A microplate reader's drawer brings one plate out to the user and in under eight light beams, 9 mm apart. This part holds the plate. Datum: middle of the nest's rear wall, at the part's underside, seen from the front.

- Plate: 127.76 x 85.48 mm, 17.85 mm high with lid, gripped by its long sides; light passes down through every well.
- A slider supports only the right edge, 59 mm right: ledge 10 mm wide, 53 to 97 mm back; M4 threads 54 mm right, 60 and 90 mm back.
- Air reading: eight beams pass 8 mm back.
- A sprung pusher, 11.6 x 4 mm, slides lengthwise 44 mm left, 3 mm up. Its lug leaves the left edge 26 to 38 mm back; its spring ends at 58. A 3 mm plate closes it in from below.
- Passage: 123.9 mm wide, from 1.7 mm below datum to 21.7 above.
- The front edge pushes a door, 139 mm ahead.
- 20 N down on that edge; 70% ethanol.
- 1,000 a year.

The plate must sit low, square and open underneath, on a part held by one edge. I mill it from 10 mm aluminium 6061-T6, so that nest and slider face keep their relation, and anodise it black against stray light.

The nest is 128.4 x 86.2 mm, with a 45-degree lead-in. Its ledge is only 2 mm thick, which leaves a lidded plate 1.8 mm below the top of the passage. Reliefs of 5 mm in the corners let a round cutter finish the walls. The 77 x 121 mm window clears all wells, and eight 6 mm holes behind the nest pass the beams for the air reading.

Finger pockets narrow each side strip to 5.5 mm above the ledge. From the front edge to their rear end is 109 mm, so 20 N gives 20 x 109 / 200 mm³ = 11 MPa in both strips, or 22 MPa if one takes it all. The alloy yields above 200 MPa.

Pusher and spring run in grooves cut from below, with a 3 mm recess for their cover.

The model, in CadQuery:

```python
"""Carrier."""

import cadquery as cq


def span(size, middle=0):
    return middle - size / 2, middle + size / 2


FIT = 0.3
M3 = 3.4
M4 = 4.5
PORT_X = -26.5
TRAY_W, TRAY_T, TRAY_Y, TRAY_R = 118, 10, (-136, 97), 8
NEST_Y = 150
NEST_W, NEST_L, LEDGE, LEAD_IN, RELIEF_D = 86.2, 128.4, 2, 1.2, 5  # ANSI/SLAS 1 nest
NEST_CORNERS = [(s * (NEST_W / 2 - 0.8), y) for s in (-1, 1) for y in (-0.8, 0.8 - NEST_L)]
PITCH = 9
WINDOW_W, WINDOW_L, WINDOW_R, NOTCH_W, NOTCH_L, CORNER_R = 77, 121, 6, 40, 3, 2.5
FINGER_W, FINGER_Y, FINGER_R, FINGER_LEAD, STEP_Y, STEP = 107, (-105, -27), 5, 2.5, -12, 0.4
AIR_Y, AIR_D = 8, 6
CHANNELS = [(k - 3.5) * PITCH for k in range(8)]
PUSHER_X = -44
PUSHER_W = 11.6
PUSHER_T = 4
LUG_Y = (28, 34)
PUSHER_SEAT = 58
KEEPER_X = -36
KEEPER_Y = (2, 66)
KEEPER_T = 3
KEEPER_SCREWS = [(-54.5, 9), (-54.5, 58)]
KEEPER_SEAT = (-TRAY_W, KEEPER_X + FIT), (KEEPER_Y[0] - FIT, KEEPER_Y[1] + FIT)
GROOVE_X, GROOVE_DEEP = span(PUSHER_W + 0.4, PUSHER_X), KEEPER_T + PUSHER_T + FIT
GROOVES = [
    (GROOVE_X, (-10, 41)),
    ((-TRAY_W, GROOVE_X[1]), (LUG_Y[0] - 2, 41)),
    (span(5.2, PUSHER_X), (30, PUSHER_SEAT)),
    (span(10, PUSHER_X), (PUSHER_SEAT - 5.2, PUSHER_SEAT)),
]
SLIDER_Y = 225
TRAY_EDGE = PORT_X + TRAY_W / 2
CARRIER_SCREWS = [(TRAY_EDGE - 5, y) for y in span(30)]
TRAY_SCREWS = [(x - PORT_X, SLIDER_Y - NEST_Y + y) for x, y in CARRIER_SCREWS]


def pad(z, u, v, radius, depth, taper=0):
    """A rounded rectangle between limits at height z, extruded; it narrows by taper, up or down."""
    shape = cq.Sketch().rect(abs(u[1] - u[0]), abs(v[1] - v[0]))
    if radius:
        shape = shape.vertices().fillet(radius).reset()
    return (
        cq.Workplane("XY", origin=(sum(u) / 2, sum(v) / 2, z))
        .placeSketch(shape)
        .extrude(depth, taper=taper)
    )


top, deep = cq.Workplane("XY", origin=(0, 0, TRAY_T)), TRAY_T - LEDGE

carrier = (
    cq.Workplane("XY", origin=(0, sum(TRAY_Y) / 2, 0))
    .box(TRAY_W, TRAY_Y[1] - TRAY_Y[0], TRAY_T, centered=(True, True, False))
    .edges("|Z and <Y")
    .fillet(TRAY_R)
)

for w, l, r in ((NEST_W, NEST_L, 0), (NOTCH_W, NEST_L + 2 * NOTCH_L, CORNER_R)):
    carrier = carrier.cut(pad(TRAY_T, span(w), span(l, -NEST_L / 2), r, -deep))
    # lead-in
    carrier = carrier.cut(
        pad(
            TRAY_T,
            span(w + 2 * LEAD_IN),
            span(l + 2 * LEAD_IN, -NEST_L / 2),
            r + LEAD_IN * (r > 0),
            -LEAD_IN,
            45,
        )
    )
carrier = (
    carrier.copyWorkplane(top)
    .pushPoints(NEST_CORNERS)
    .cskHole(RELIEF_D, RELIEF_D + 2 * LEAD_IN, 90, depth=deep)
)

carrier = carrier.cut(pad(TRAY_T, span(FINGER_W), FINGER_Y, FINGER_R, -deep))
carrier = carrier.cut(
    pad(
        TRAY_T,
        span(FINGER_W + 2 * FINGER_LEAD),
        (FINGER_Y[0] - FINGER_LEAD, FINGER_Y[1] + FINGER_LEAD),
        FINGER_R + FINGER_LEAD,
        -FINGER_LEAD,
        45,
    )
)
carrier = carrier.cut(pad(TRAY_T, span(TRAY_W), (TRAY_Y[0], STEP_Y), 0, -STEP))
carrier = carrier.cut(pad(0, span(WINDOW_W), span(WINDOW_L, -NEST_L / 2), WINDOW_R, LEDGE))
carrier = carrier.copyWorkplane(top).pushPoints([(x, AIR_Y) for x in CHANNELS]).hole(AIR_D)

carrier = carrier.cut(pad(0, *KEEPER_SEAT, CORNER_R, KEEPER_T))  # underside
for x, y in GROOVES:
    carrier = carrier.cut(pad(0, x, y, CORNER_R, GROOVE_DEEP))
carrier = carrier.copyWorkplane(top).pushPoints(KEEPER_SCREWS).hole(M3)
carrier = carrier.copyWorkplane(top).pushPoints(TRAY_SCREWS).hole(M4)

result = carrier
```
